If a magnet carrier comes in crooked, something must touch the wall before a magnet's rim does. This piece is the crossbar that holds two bumpers beside the end magnet.

It lies flat behind the carrier, held by two M3 screws 13 mm apart; take the point midway between them as datum. The bumpers are 3 mm thick and 27 mm long, and stand in line with the screws, centred 41.5 mm to either side. Each has a tab 16 mm long and 3 mm deep to be glued in. Either bumper may be hit with 100 N, straight back. The bar must not stand out past the magnet's rim, 7.5 mm beyond the screw line.

It works outdoors and gets scraped. The yearly need is 120.

A blow on one bumper bends the bar about the nearer screw, 35 mm away, giving 3,500 N mm. In 3 mm sheet 14 mm wide, less the 3.3 mm hole, the stress is 3,500/(10.7 × 3²/6) = 218 MPa. Soft aluminium would stay bent; 7075-T6, at about 500 MPa yield, does not. It is routed and then anodised against scraping and damp.

The 14 mm width keeps the bar 0.5 mm inside the magnet's rim. It is about 120 mm long, so that each bumper's slot has metal beyond its end. From 40 mm out the sides curve in to a blunt nose, which slides off an obstacle instead of hooking it.

The slots are 16.2 × 3.2 mm, with relieved corners so that square tabs go fully home. The bumpers' shoulders then press on the bar's face, and the glue only keeps them in.

The model, in CadQuery:

```python
"""Skid."""

import cadquery as cq

PLATE = 3
SLOT = PLATE + 0.2
RELIEF_R, RELIEF_IN = 1.1, 0.7  # corner reliefs for a 2 mm router bit
CLEAR = {2: 2.3, 2.2: 2.5, 3: 3.3, 4: 4.3}
SKID_L = 120
SKID_W = 14
SKID_NOSE = 20
SKID_SCREW_X = 6.5
FIN_X = 41.5
FIN_TAB = 16


def mortise(length, width):
    """A square-ended slot with relieved corners."""
    return (
        cq.Sketch()
        .rect(length, width)
        .rarray(length - 2 * RELIEF_IN, width - 2 * RELIEF_IN, 2, 2)
        .circle(RELIEF_R)
        .reset()
        .clean()
    )


skid = (
    cq.Workplane("XY")
    .lineTo(0, SKID_W / 2)
    .lineTo(SKID_L / 2 - SKID_NOSE, SKID_W / 2)
    .tangentArcPoint((SKID_L / 2 + 1, 0), relative=False)
    .close()
    .extrude(PLATE)
    .mirror("XZ", union=True)
    .mirror("YZ", union=True)
    .edges("<X or >X")
    .fillet(2)
)

slot = mortise(FIN_TAB + 0.2, SLOT)
slots = (
    cq.Workplane("XY")
    .placeSketch(
        slot.moved(cq.Location(cq.Vector(-FIN_X, 0, 0))),
        slot.moved(cq.Location(cq.Vector(FIN_X, 0, 0))),
    )
    .extrude(PLATE)
)

result = (
    skid.cut(slots)
    .faces(">Z")
    .workplane(origin=(0, 0, PLATE))
    .rarray(2 * SKID_SCREW_X, 1, 2, 1)
    .hole(CLEAR[3])
)
```
